- The side of a survey aeroplane's right tail fin that faces the centre line. One per aircraft, 150 a year.
- Datum: the fin's leading edge at its root, s aft and h up the fin, in mm.
- Fin outline: chord 525 at h 0 and 245 at h 352, leading edge there at s 430, rounded off by h 392. Symmetrical section, 8 % thick.
- Stands on a rounded boom top and meets an outer skin on the middle plane.
- Bonded to two posts, 12 mm thick, at s 170 and 295, which end at h 105 and 190.
- Also bonded to ribs at h 3 and 350, to a 6 mm hinge spar along its rear edge, and to a 92 x 84 mm servo frame with two ribs behind the servo opening.
- A rudder hinges on a line that starts at s 436, h 7 and sweeps back 23°. It ends at h 346.
- A 76 x 70 mm servo cover sits in an opening in this skin, centred 125 mm up the hinge line and 62 mm ahead of it.
- Side load on the whole fin about 100 N. Nothing fills the space between the skins.
- Sun and rain.

With nothing behind it but posts, ribs, the hinge spar and the servo frame, this skin has to keep its shape by itself, so I make it 1.0 mm thick. The 100 N side load ends in the posts. Beside them the skin mostly gathers it; above h 190, where no post reaches, the two skins carry about 40 N down as a closed box, at under 1 MPa. ASA sheet suits the sun and bonds well.

The shape is a shallow dish, about 22 mm deep at the root, open at the middle plane, so it forms over a simple tool and lifts straight off. The rounded tip is formed in, which saves a separate cap.

Three edges are routed afterwards. The foot follows the curve on which the fin meets the boom, with nearly 0.5 mm for glue and scatter. The rear is cut away 1.2 mm ahead of the hinge line so the rudder can swing. The servo opening is 77.2 × 71.2 mm, which leaves 0.6 mm round the cover, with 5.5 mm corners that a router bit can turn.

The part in FreeCAD (millimetres):

```python
"""Right fin inner skin. x is the brief's h and y its s + 1630.5; z = 0 is the middle plane, and the skin lies at -z, toward the aircraft's centre line."""

import math

import FreeCAD as App
import Part
from FreeCAD import Vector

RIM_BOND = 0.08
TAIL_TOP = ((0, 0), (0, 0.025), (0.09, 0.056), (0.3, 0.056), (0.45, 0.044))
FIN_BOTTOM = tuple((u, -0.8 * v) for u, v in TAIL_TOP)
RIB = 3
TIP_WALL = 0.7  # the part of a wall by which the outside stands beyond the room at a tip
DRAFT = 1.5
BOOM_X, BOOM_HALF, BOOM_TOP, BOOM_BOTTOM, BOOM_FULL = 700, 30, -11, -117, 3
BOOM_NOSE = 18
BOOM_NOSE_Z = -22
BOOM_TAPER = 1985
BOOM_END = 2165
FIN_WALL, FIN_CANT, FIN_OUT, FIN_HEIGHT, FIN_ROUND = 1.0, 15, 4, 392, 40
SURFACE_GAP = 2
HINGE_GAP = 1.2
ROD = 72
SERVO_WIDTH, SERVO_SHAFT = 15, 9
COVER = (76, 70, 1.6)
COVER_X = -15
FIN_ROOT = (-25, 1600, 545)
FIN_TIP = (FIN_HEIGHT - FIN_ROUND, 2060, 245)
FIN_CAP = (FIN_ROUND, 80, 6)


def tan(degrees):
    return math.tan(math.radians(degrees))


def cos(degrees):
    return math.cos(math.radians(degrees))


def sin(degrees):
    return math.sin(math.radians(degrees))


def ease(v, start, end):
    """Runs smoothly from 0 at start to 1 at end."""
    t = min(max((v - start) / (end - start), 0), 1)
    return t * t * (3 - 2 * t)


def swell(run, length, power):
    """A rounded end: 0 at its tip, 1 from length on."""
    return math.sqrt(1 - (1 - min(run / length, 1)) ** power)


def crossing(above, a, b):
    """Where above() changes its sign between a and b."""
    first = above(a) > 0
    for _ in range(40):
        a, b = ((a + b) / 2, b) if (above((a + b) / 2) > 0) == first else (a, (a + b) / 2)
    return a


def station(x):
    """Leading edge and chord at x."""
    t = (x - FIN_ROOT[0]) / (FIN_TIP[0] - FIN_ROOT[0])
    return tuple(a + t * (b - a) for a, b in zip(FIN_ROOT[1:], FIN_TIP[1:]))


def foil_point(t, le, chord, grow=0.0, thick=1.0):
    """The point (y, z) at t along an aerofoil's nose, grow outside it, and its direction there."""
    points = [Vector(le + u * chord, v * chord * thick, 0) for u, v in FIN_BOTTOM]
    while len(points) > 2:
        points = [a + (b - a) * t for a, b in zip(points, points[1:])]
    way = points[1] - points[0]
    way.normalize()
    return points[0] + (points[1] - points[0]) * t + Vector(way.y, -way.x, 0) * grow, way


def clamped_spline(points, start, end, knots):
    """The cubic spline that passes the points at the knots, with the derivatives start and end at its ends."""
    u = [knots[0]] * 3 + knots + [knots[-1]] * 3
    rows = [(points[0] + start * ((knots[1] - knots[0]) / 3), 0)]
    for i in range(1, len(points) - 1):
        a = (u[i + 4] - u[i + 3]) ** 2 / ((u[i + 4] - u[i + 2]) * (u[i + 4] - u[i + 1]))
        c = (u[i + 3] - u[i + 2]) ** 2 / ((u[i + 4] - u[i + 2]) * (u[i + 5] - u[i + 2]))
        d, e = rows[-1]
        pivot = 1 - a - c - a * e
        rows.append(((points[i] - d * a) * (1 / pivot), c / pivot))
    poles = [points[-1], points[-1] - end * ((knots[-1] - knots[-2]) / 3)]
    for d, e in reversed(rows):
        poles.append(d - poles[-1] * e)
    poles.append(points[0])
    poles.reverse()
    curve = Part.BSplineCurve()
    curve.buildFromPolesMultsKnots(poles, [4] + [1] * (len(knots) - 2) + [4], knots, False, 3)
    return curve


def foil_wire(x, le, chord, grow, thick=1.0):
    """One half of an aerofoil at x, closed along the chord plane."""
    steps = [0.0, 0.04, 0.09, 0.15, 0.22, 0.3, 0.4, 0.5, 0.65, 0.8, 1.0]
    nose = [foil_point(t, le, chord, grow, thick) for t in steps]
    first, start = nose[0]
    last, way = nose[-1]
    tail = last + way * ((le + chord + grow - last.x) / way.x)
    shape = FIN_BOTTOM
    speed = [4 * math.hypot(shape[a][0] - shape[b][0], (shape[a][1] - shape[b][1]) * thick) * chord for a, b in ((1, 0), (4, 3))]
    curve = clamped_spline([p for p, _ in nose], start * (speed[0] + 3 * grow), way * speed[1], steps)
    corners = [last, tail] + ([Vector(tail.x, 0, 0)] if grow > 0 else []) + [first]
    lines = [Part.LineSegment(a, b).toShape() for a, b in zip(corners, corners[1:])]
    wire = Part.Wire([curve.toShape()] + lines)
    wire.Placement = App.Placement(Vector(x, 0, 0), App.Rotation(Vector(1, 1, 1), 120))
    return wire


def half_panel(grow=0.0, past=0.0):
    """The body on one side of the chord plane: grow outside the room, and past its open end."""
    x0, x1 = FIN_ROOT[0] - past, FIN_TIP[0]
    shift = TIP_WALL * grow
    body = Part.makeLoft([foil_wire(x, *station(x - shift), grow) for x in (x0, x1 + shift)], True, True)
    length, front, back = FIN_CAP
    wires = []
    for a in (0, 12, 24, 36, 48, 60, 72, 83):
        x = x1 + length * sin(a) / sin(83)
        le, chord = station(x)
        short = chord - (front + back) * (1 - cos(a))
        wires.append(foil_wire(x + shift, le + front * (1 - cos(a)), short, grow, (cos(a) - 0.09 * (a / 83) ** 8) * (chord / short) ** 0.5))
    return body.fuse(Part.makeLoft(wires, True, False, False, 8))


def skin():
    """The skin, before it is trimmed."""
    return half_panel(FIN_WALL - RIM_BOND).translated(Vector(0, 0, -RIM_BOND)).cut(half_panel(past=1))


def boom_row(y, wall=0.0):
    run, tail = y - BOOM_NOSE - wall, max(y - BOOM_TAPER, 0) / (BOOM_END - BOOM_TAPER)
    half = (BOOM_HALF - wall) * swell(run, 170 - wall, 2.2) - (BOOM_HALF - 2.5) * tail**2
    mid = BOOM_NOSE_Z + ((BOOM_TOP + BOOM_BOTTOM) / 2 - BOOM_NOSE_Z) * ease(y, BOOM_NOSE, 620)
    top = BOOM_NOSE_Z + (12 - wall - BOOM_NOSE_Z) * swell(run, 170 - wall, 2.2) - (12 - BOOM_TOP) * ease(y, 380, 720) - 12 * tail**2
    full = 2.2 + (BOOM_FULL - 2.2) * ease(y, BOOM_NOSE, 250)
    return half, top, mid, full


def row_top(row, x):
    """The height of a section's top at x."""
    half, top, mid, full = row
    return mid + (top - mid - tan(DRAFT) * abs(x)) * max(1 - abs(x / half) ** full, 0) ** (1 / full)


def slope(shape):
    """Of an aerofoil's flat rear face."""
    return abs(shape[-1][1]) / (1 - shape[-1][0])


def control(chord, x0, x1, servo_at):
    """A control surface from x0 to x1. Its frame has x along the hinge, y aft through the trailing edge and the servo at -z."""
    start, end = (Vector(x, sum(station(x)), 0) for x in (x0, x1))
    along, length = end - start, (end - start).Length
    along.normalize()
    wedge = math.degrees(math.atan(slope(FIN_BOTTOM) / along.x))
    aft = Vector(-along.y, along.x, 0)
    skew = along.y / aft.y
    frame = App.Placement(start - aft * chord - along * (skew * chord), App.Rotation(along, aft, along.cross(aft), "XYZ"))
    lift = SERVO_WIDTH / 2 + 0.2
    reach = SERVO_SHAFT - chord * cos(wedge) - math.sqrt(ROD**2 - (chord * sin(wedge) - lift) ** 2)
    bay = App.Placement(Vector(servo_at * length, chord, 0), App.Rotation(Vector(1, 0, 0), wedge)) * App.Placement(Vector(0, reach, 0), App.Rotation())
    return chord, length, wedge, frame, bay


RUDDER = control(85, 7, FIN_TIP[0] - RIB - SURFACE_GAP - 1, 0.38)
FIN_AT = App.Placement(
    Vector(-BOOM_X - FIN_OUT, 0, BOOM_TOP),
    App.Rotation(Vector(-sin(FIN_CANT), 0, cos(FIN_CANT)), Vector(0, 1, 0), Vector(-cos(FIN_CANT), 0, -sin(FIN_CANT)), "XYZ"),
)  # the right fin


def spot(place, *point):
    return place.multVec(Vector(*point))


def prism(points):
    """A polygon's column along z, through the whole skin."""
    corners = [Vector(x, y, -100) for x, y in points]
    return Part.Face(Part.makePolygon(corners + corners[:1])).extrude(Vector(0, 0, 200))


def bay_opening(surface):
    """The servo cover's opening, seen square to the chord plane."""
    _, _, _, frame, bay = surface
    dx, dy = (COVER[0] + 1.2) / 2, (COVER[1] + 1.2) / 2
    corners = [spot(frame * bay, COVER_X + i * dx, j * dy, 0) for i, j in ((-1, -1), (1, -1), (1, 1), (-1, 1))]
    opening = prism([(p.x, p.y) for p in corners])
    return opening.makeFillet(5.5, [e for e in opening.Edges if e.BoundBox.ZLength > 100])


def cut_out(surface, x0, x1):
    """What a control surface takes from the skin."""
    chord, length, wedge, frame, _ = surface
    a, b = (spot(frame, x, -HINGE_GAP, -(chord + HINGE_GAP) * tan(wedge)) for x in (0, length))
    y0, y1 = (a.y + (b.y - a.y) * (x - a.x) / (b.x - a.x) for x in (x0, x1))
    return prism([(x0, y0), (x1, y1), (x1, y1 + 200), (x0, y0 + 200)])


def fin_foot():
    """What lies below the line on which a fin's skin meets the boom."""
    points = []
    for t in [0, 0.05, 0.1, 0.17, 0.25, 0.35, 0.5, 0.7, 0.85, 1, 1.2, 1.4, 1.6, 1.8]:
        def on_skin(h, grow):
            le, chord = station(h)
            point, way = foil_point(min(t, 1), le, chord, grow)
            return point + way * (max(t - 1, 0) * chord / 2)

        def over_boom(h, grow):
            point = on_skin(h, grow)
            p = spot(FIN_AT, h, point.x, point.y)
            return p.z - row_top(boom_row(p.y, -0.2), p.x + BOOM_X)

        h = max(crossing(lambda h: over_boom(h, grow), -20, 30) for grow in (0, FIN_WALL)) + 0.2
        points.append(Vector(h, on_skin(h, FIN_WALL / 2).x, -100))
    curve = Part.BSplineCurve()
    curve.interpolate(points[3:])
    front = FIN_ROOT[1] - 40
    outline = [points[-1], Vector(-60, points[-1].y, -100), Vector(-60, front, -100), Vector(points[0].x, front, -100), points[0], points[2], points[3]]
    foot = Part.Wire([curve.toShape()] + Part.makePolygon(outline).Edges)
    return Part.Face(foot).extrude(Vector(0, 0, 200))


def make_right_fin_inner_skin():
    part = skin()
    for opening in (cut_out(RUDDER, FIN_ROOT[0] - 20, FIN_TIP[0] - RIB - 1), fin_foot(), bay_opening(RUDDER)):
        part = part.cut(opening)
    return part


result = make_right_fin_inner_skin()
Part.show(result)
```
